Chest and back of a small wooden figure are the same piece, 40,000 a year in all. Between them stand two side plates, 45 mm high and 2.5 thick, with their outer faces 20 mm apart; at mid-height each has a tab 10 mm high that reaches 2.5 mm into the chest and the back. A neck plate, 2.5 mm thick, lies level with the top of the sides and has a tab 7 mm wide, on the centre line, that also reaches 2.5 mm. The figure's arms and legs move past with their inner faces 20.8 mm apart. The torso weighs only a few grams and is put together by the buyer.

The plate closes a light box and has to go together by hand. It is laser-cut from 2.5 mm plywood, so the tabs end flush with its outer face. At 20 x 45 mm it matches the sides and stays 0.4 mm clear of the limbs on each side.

The side plates lie at its very edges, so their tabs sit in open notches, 2.5 mm deep and 9.9 mm high. These grip the 10 mm tabs above and below by 0.1 mm. A closed slot would leave no wood outside it.

A third notch in the top edge, 6.9 mm wide and 2.5 mm deep, takes the neck plate's tab. It is open upwards, so only friction holds the neck plate there; a drop of glue is needed.

All three notches lie symmetrically about the centre line, so the same piece serves as chest and back.

The model, in CadQuery:

```python
"""Torso plate. Chest or back."""

import cadquery as cq

PLY = 2.5
TIGHT = 0.1  # every slot and notch is this much shorter than its tab is wide, so that cut edge grips cut edge
TAB = 10
TORSO_H = 45
TORSO_W = 20
NECK_TAB = 7

plate = (
    cq.Workplane("XY")
    .box(TORSO_W, TORSO_H, PLY, centered=(True, True, False))
    .faces(">Z").workplane(origin=(0, 0, 0))
    .pushPoints([(-(TORSO_W - PLY) / 2, 0), ((TORSO_W - PLY) / 2, 0)])
    .rect(PLY, TAB - TIGHT)
    .cutThruAll()
    .faces(">Z").workplane(origin=(0, 0, 0))
    .center(0, (TORSO_H - PLY) / 2)
    .rect(NECK_TAB - TIGHT, PLY)
    .cutThruAll()
)

result = plate
```
